In an air regulator, a coil spring pushes on a rubber diaphragm. Your part sits between them and spreads the force.

Take the diaphragm's top face as zero. The spring is 30 mm outside and 20 mm inside, presses with up to 1,360 N, and must stay centred. The diaphragm should be backed out to Ø36, with no edge that can cut it. A plastic hub, Ø10, comes up through the middle and is staked over the part; its head will be Ø13.

When outlet pressure is too high, the whole set rises. It must stop after 1.2 mm against ribs in the housing. Their undersides are at 5.6 mm, and they reach inward to 16.7 mm from the axis. The spring chamber is dry but vented to the workshop. We build 60,000 a year.

A flat washer could back the diaphragm, but it would neither centre the spring nor reach the ribs. A shallow cup does all three jobs, and at this volume it is blanked and drawn from 1 mm DC01 sheet, then zinc-plated.

The outside is Ø36. The bottom corner has a 3 mm outer radius, so the rubber rolls off a smooth edge. Inside, the radius is 2 mm and leaves a flat floor of exactly Ø30: the spring sits flat, and the start of the curve centres it.

The rim is 4.4 mm high, which leaves the wanted 1.2 mm below the ribs. It runs from 17 to 18 mm radius, so all the ribs overlap it. The Ø10.2 hole clears the hub, and the Ø13 staked head covers it. The hole's lower edge lies on the diaphragm, where a burr or a sharp corner could cut it. So the hole is pierced from that side, and its lower edge is coined to a 0.2 mm radius: the burr points up at the staked head, away from the rubber.

CAD program (build123d, mm):

```python
"""Diaphragm plate. The diaphragm's top face, zero in the brief, is at Z = 23.6 here."""

from build123d import *

RECESS_Z = 22.5
DISC_R = 18
WEB_T = 1.1
PLATE_Z, PLATE_T, PLATE_HOLE, PLATE_RIM = RECESS_Z + WEB_T, 1, 10.2, 28


def outline(points):
    """A closed outline; a third number rounds that corner."""
    with BuildSketch() as sketch:
        Polygon(*[p[:2] for p in points], align=None)
        for x, y, radius in (p for p in points if len(p) == 3):
            fillet(sketch.vertices().sort_by_distance((x, y, 0))[0], radius)
    return sketch.sketch


def turned(points, mode=Mode.ADD, at=Pos(), arc=360):
    """Revolves (radius, height) points about the Z axis of a place."""
    return revolve(at * (Plane.XZ * outline(points)), Axis.Z.located(at), arc, mode=mode)


top, hole = PLATE_Z + PLATE_T, PLATE_HOLE / 2
with BuildPart() as plate:
    # The hole is pierced from below, so that its burr points up, and its lower edge is coined round
    turned([(hole, PLATE_Z, 0.2), (DISC_R, PLATE_Z, 3 * PLATE_T), (DISC_R, PLATE_RIM), (DISC_R - PLATE_T, PLATE_RIM),
            (DISC_R - PLATE_T, top, 2 * PLATE_T), (hole, top)])

result = plate.part
```
